On the tail of a hollow motor shaft, a hub has to carry an optical code disc and keep the grease of a 6.35 mm lead screw, which slides through the middle, away from the optics. Measured back from the rear bearing, whose turning inner ring is 13.8 mm across, the shaft's tail is 9.97 mm wide and 8 mm long with a flat at 5.4 mm; the disc, 25.4 mm with a 12 mm bore and 0.5 mm thick, must have its rear face at 8.8 mm, with the reader starting at 9.6 mm. The encoder board lies from 10.6 to 12.2 mm with a 9.4 mm hole, and a fixed well, 10 mm wide at its mouth, opens at 14.5 mm and is 5 mm deep; speed is up to 750 rpm and we need 5,000 a year.

If the disc wobbles, the 0.8 mm reading gap changes each turn, so bore, disc seat and pilot are turned in one chucking from 6061. The disc is bonded on a 19 mm flange 8.3 mm back and centred by an 11.97 mm pilot.

The front end is 13 mm across, so it touches only the bearing's inner ring. The body is 15.5 mm, which gives an M2 set screw 2.75 mm of wall to hold in, right over the shaft's flat.

For the grease I run a snout on from the hub, 8.6 mm outside and 7 mm inside. It clears the board by 0.4 mm a side and the screw by about 0.3. It ends at 18 mm, 3.5 mm inside the well, so whatever the spinning hub throws off lands in there and not on the disc.

CAD program (build123d, mm):

```python
"""Encoder hub."""

from build123d import *

FRONT_L = 8.5
REAR_L = 9
HOUSING_L = 19.5
EDGE = 0.3  # usual lead-in and edge break
M2 = (2, 0.4)
HOUSING_FLOOR, PAD_H = 2.5, 0.5  # the housing's back wall, and the pad on it that is the well's floor
WELL_L = 5
SHEET = 0.5
STATOR_SHEETS = 44
CORE_SHEETS = 17
MAGNET_T = 2
BEARING_W = 6
SLEEVE_COLLAR_L = 1
SHOULDER_L = 0.5
SLEEVE_BORE = 7
HUB_D, HUB_BORE, HUB_L, HUB_NOSE_D, HUB_NOSE_L, SET_SCREW_AT = 15.5, 10, 8.3, 13, 3.5, 5.4
HUB_FLANGE_D, HUB_FLANGE_T, HUB_PILOT_D, HUB_PILOT_L, HUB_BORE_L = 19, 1, 11.97, 1.1, 8.3
SNOUT_D, SNOUT_IN = 8.6, 3.5  # the hub shrouds the greased screw through the board and so far into the well
STACK_L, CORE_L = STATOR_SHEETS * SHEET, CORE_SHEETS * SHEET
STACK_FRONT = -FRONT_L
STACK_BACK = STACK_FRONT - STACK_L
MIDDLE = (STACK_FRONT + STACK_BACK) / 2
MOTOR_BACK = STACK_BACK - REAR_L
BACK = MOTOR_BACK - HOUSING_L
CORE_BACK = MIDDLE - MAGNET_T / 2 - CORE_L
REAR_BEARING = CORE_BACK - SLEEVE_COLLAR_L - SHOULDER_L - BEARING_W  # its back face
HUB_FRONT = REAR_BEARING
SCREW_BACK = BACK + HOUSING_FLOOR + PAD_H
SNOUT_END = SCREW_BACK + WELL_L - SNOUT_IN - HUB_FRONT  # along the hub
UP = (Align.CENTER, Align.CENTER, Align.MIN)


def half_section(*points):
    """(radius, z) points, to be revolved about Z."""
    with BuildSketch(Plane.XZ) as section:
        Polygon(*points, align=None)
    return section.sketch


def hub_outside():
    """(radius, z) from the snout's end forward; z = 0 is the face that lies on the rear bearing's inner ring."""
    snout, pilot, flange, hub, end = SNOUT_D / 2, HUB_PILOT_D / 2, HUB_FLANGE_D / 2, HUB_D / 2, -HUB_L - HUB_PILOT_L
    return [(snout - EDGE, SNOUT_END), (snout, SNOUT_END + EDGE), (snout, end), (pilot - EDGE, end), (pilot, end + EDGE), (pilot, -HUB_L),
            (flange, -HUB_L), (flange, HUB_FLANGE_T - HUB_L), (hub, HUB_FLANGE_T - HUB_L),
            (hub, -HUB_NOSE_L - EDGE), (hub - EDGE, -HUB_NOSE_L), (HUB_NOSE_D / 2, -HUB_NOSE_L), (HUB_NOSE_D / 2, 0)]


with BuildPart() as hub:
    revolve(half_section(*hub_outside(), (HUB_BORE / 2 + EDGE, 0), (HUB_BORE / 2, -EDGE), (HUB_BORE / 2, -HUB_BORE_L),
                         (SLEEVE_BORE / 2, -HUB_BORE_L), (SLEEVE_BORE / 2, SNOUT_END)), Axis.Z)
    with Locations(Location((0, 0, -SET_SCREW_AT), (-90, 0, 0))):
        Cylinder(M2[0] / 2, HUB_D, align=UP, mode=Mode.SUBTRACT)

result = hub.part
```
